- Job: carries torque from a gearbox pinion to the large wheel that bends a robot's wrist; a second one drives the tool's roll.
- Gearing: module 1.5, 20° pressure angle. Pinion 26 teeth, wheel 84 teeth, on opposite sides of the idler. Centre distances: 53.94 mm to the pinion, 97.44 mm to the wheel.
- Planes, from the wrist's middle: pinion teeth 59.5 to 70.5 mm, wheel teeth 74 to 84 mm.
- Support: a fixed 17 mm pin, its seat running from 59 to 84 mm, with two 6003 bearings (17 × 35 × 10 mm).
- Room: a pocket 74 mm across, floor at 58 mm.
- Load: 120 N m peak at the wheel, 1.9 kN at the teeth, in both directions.
- Greased and sealed. 80 a year.

Pinion and wheel lie in different planes, so the idler is 25 mm wide: the pinion meshes with its inner half and the wheel with its outer half. The centre distances call for 46 teeth. The tip circle is 72 mm, which leaves 1 mm round it in the pocket.

At the 10 mm wide wheel mesh, 1.9 kN / (10 × 1.5 × 0.40) gives about 320 MPa at the tooth root. That asks for 42CrMo4, turned, hobbed and hardened. Hardening moves the steel by some hundredths of a millimetre, so the teeth and the bearing seats are ground after it.

Both tooth forces push the idler the same way, so the bearings share 3.8 kN at peak. One sits at each end of the bore, against a 5 mm lip that narrows it to 31 mm. The seats are 34.99 mm, a light press on the outer rings.

Twelve 7 mm holes on a 50 mm circle remove about 90 g. They leave 4 mm of steel to the bearing seats and 4 mm to the tooth roots.

CAD program (CadQuery, mm):

```python
"""Wrist idler. Its inner face is at z = 0, 59 mm from the wrist's middle, and z points outward."""

import math
import cadquery as cq


def polar(r, angle):
    return (r * math.cos(math.radians(angle)), r * math.sin(math.radians(angle)))


SEATED = 0.01
LEAD_IN = 0.5
MODULE = 1.5
BACKLASH = 0.03
WRIST_IDLER = 46


def flank(module, teeth, r):
    """Half the angle that an involute tooth takes at radius r, in degrees."""
    pressure, pitch = math.radians(20), module * teeth / 2
    roll = math.acos(min(1, pitch * math.cos(pressure) / r))
    return math.degrees((math.pi * module / 2 - BACKLASH) / (2 * pitch) + math.tan(pressure) - pressure - math.tan(roll) + roll)


def tooth_gaps(teeth, height):
    """The gaps between spur teeth, the first tooth on +x."""
    radii = [MODULE * (teeth / 2 + k) for k in (-1.25, -0.1, 1.1)]
    side = [polar(r, 180 / teeth - flank(MODULE, teeth, r)) for r in radii]
    other = [(x, -y) for x, y in side]
    gap = (
        cq.Workplane("XY")
        .moveTo(*side[0])
        .threePointArc(side[1], side[2])
        .lineTo(*other[2])
        .threePointArc(other[1], other[0])
        .close()
        .extrude(height)
    )
    return cq.Workplane("XY").polarArray(0, 180 / teeth, 360, teeth).eachpoint(gap.val())


def tip(teeth):
    return MODULE * (teeth + 2)


IDLER_BORE = 35 - SEATED
IDLER_PROFILE = [(IDLER_BORE, 0), (tip(WRIST_IDLER), 0), (tip(WRIST_IDLER), 25), (IDLER_BORE, 25), (IDLER_BORE, 15), (31, 15), (31, 10), (IDLER_BORE, 10)]

body = (
    cq.Workplane("XZ")
    .polyline([(d / 2, z) for d, z in IDLER_PROFILE])
    .close()
    .revolve(360, (0, 0), (0, 1))
)

# The outside corners: both end faces and the rib in the bore
body = (
    body.edges("%CIRCLE")
    .filter(lambda e: abs(e.Center().z - 12.5) > 5 or e.radius() < 16)
    .chamfer(LEAD_IN)
)

body = (
    body.faces(">Z")
    .workplane(origin=(0, 0, 25))
    .polarArray(25, 0, 360, 12)
    .hole(7)
)

result = body.cut(tooth_gaps(WRIST_IDLER, 25))
```
